We need the fixed cap that closes a tool holder's housing round its spindle and keeps high-pressure coolant and chips from a greased bearing. The datum is the housing's front face.

The housing opening can be up to 75 mm across. The bearing's 72 mm bore starts 7 mm inside, and the cap must not press on the bearing. The spindle is 55 mm in diameter inside the opening and turns at 6,000 rpm.

A guard ring turns with it in front. Its 60 mm hub reaches from 4.5 mm outside the face to 0.3 mm outside, and its 73 mm disc starts at 4.5 mm. The ring is a tight fit on the spindle and must come off when the seal is changed, so help with that is welcome.

Coolant should lose its speed before it meets a seal, so the cap forms a labyrinth with the guard ring. Its 60.8 mm bore leaves 0.4 mm round the hub, and its front face stands 0.4 mm behind the disc. What gets in collects in a 64 mm gutter and leaves through a slot 5 mm wide. Behind that sits a 55 x 65 x 5 shaft seal.

The cap is turned from 42CrMo4 hollow bar and blackened. An M74 x 1 thread holds it: screws would need a wider flange, and the thread does a second job. Turned out with a hook spanner in the drain slot, the cap meets the disc after 0.4 mm and jacks the guard ring nearly off its seat.

An O-ring ahead of the thread keeps coolant out of it. The cap ends 0.2 mm short of the bearing's bore. Its 76 mm rim, 2 mm thick, stops on the housing.

The part in build123d (millimetres):

```python
"""Front cap. z runs along the spindle into the housing, whose front face lies at z = -54.5."""

from math import dist
from build123d import *

WIDTH = 109
SIDE = WIDTH / 2
LEAD_R = 0.3
LEAD_L = 0.9
FRONT_BEARING = (50, 72, 15, 15, 12)
NOSE_SEAL = (55, 65, 5)
SPACER = (63, 71.9, 1)  # spacer ring behind the bearing: bore, outside, width
RING_D = 73
CAP_D = 76
CAP_FRONT = -58.6
FRONT_SEAT = -31.5
COLLAR = FRONT_SEAT - SPACER[2] - FRONT_BEARING[2]
RING_HUB = (60, -54.8)
CAP_THREAD = 74
CAP_GLAND = (74.2, 2.7)
DRAIN_W, DRAIN_DEEP, DRAIN_ANGLE, GUTTER = 5, 3, 45, (64, 1.5)  # the cap's drain, which a hook spanner also takes
UNDER = (Align.CENTER, Align.CENTER, Align.MAX)


def up(z):
    return Pos(0, 0, z)


def chamfered(*points):
    """A line of (r, z) corners; a third number chamfers that corner."""
    line = []
    for k, (r, z, *c) in enumerate(points):
        if not c:
            line.append((r, z))
        for other in (points[k - 1], points[(k + 1) % len(points)]) if c else ():
            share = c[0] / dist((r, z), other[:2])
            line.append((r + (other[0] - r) * share, z + (other[1] - z) * share))
    return line


def gland(d, at, cord, squeeze=0.2):
    """An O-ring groove in a shaft of diameter d, z rising."""
    root, half = d / 2 - (1 - squeeze) * cord, cord * 2 / 3
    return [(d / 2, at - half), (root, at - half), (root, at + half), (d / 2, at + half)]


def lead_in(d, at, way=1):
    """The mouth of a bore that runs this way from it, z rising."""
    return [(d / 2 + LEAD_R, at), (d / 2, at + way * LEAD_L)][::way]


CAP_BACK, SEAL_SEAT, DRAIN_FLOOR = COLLAR - 0.2, COLLAR - 1 - NOSE_SEAL[2], CAP_FRONT + DRAIN_DEEP
CAP_GROOVE = gland(CAP_THREAD, CAP_GLAND[1] - 1 - SIDE, 1.5, 0.27)  # 20 % in its bore
CAP_OUT = chamfered((RING_D / 2 - 1, CAP_FRONT), (RING_D / 2 - 1, -SIDE - 2), (CAP_D / 2, -SIDE - 2, 0.8), (CAP_D / 2, -SIDE), (CAP_THREAD / 2, -SIDE),
                    *CAP_GROOVE, (CAP_THREAD / 2, CAP_BACK - 0.7), (CAP_THREAD / 2 - 0.7, CAP_BACK))
CAP_IN = [(RING_HUB[0] / 2 + 0.4, CAP_FRONT), (RING_HUB[0] / 2 + 0.4, RING_HUB[1] + 0.5), (NOSE_SEAL[0] / 2 + 0.5, RING_HUB[1] + 0.5), (NOSE_SEAL[0] / 2 + 0.5, SEAL_SEAT),
          (NOSE_SEAL[1] / 2, SEAL_SEAT), *lead_in(NOSE_SEAL[1], CAP_BACK, -1)]  # labyrinth and seal seat

with BuildPart() as cap:
    with BuildSketch(Plane.XZ):
        Polygon(*CAP_OUT, *CAP_IN[::-1], align=None)
    revolve(axis=Axis.Z)
    with Locations(Rot(0, 0, DRAIN_ANGLE) * up(DRAIN_FLOOR)):  # gutter and drain of the labyrinth
        Cylinder(GUTTER[0] / 2, GUTTER[1], align=UNDER, mode=Mode.SUBTRACT)
        Box(CAP_D, DRAIN_W, DRAIN_DEEP, align=(Align.MIN, Align.CENTER, Align.MAX), mode=Mode.SUBTRACT)

result = cap.part
```
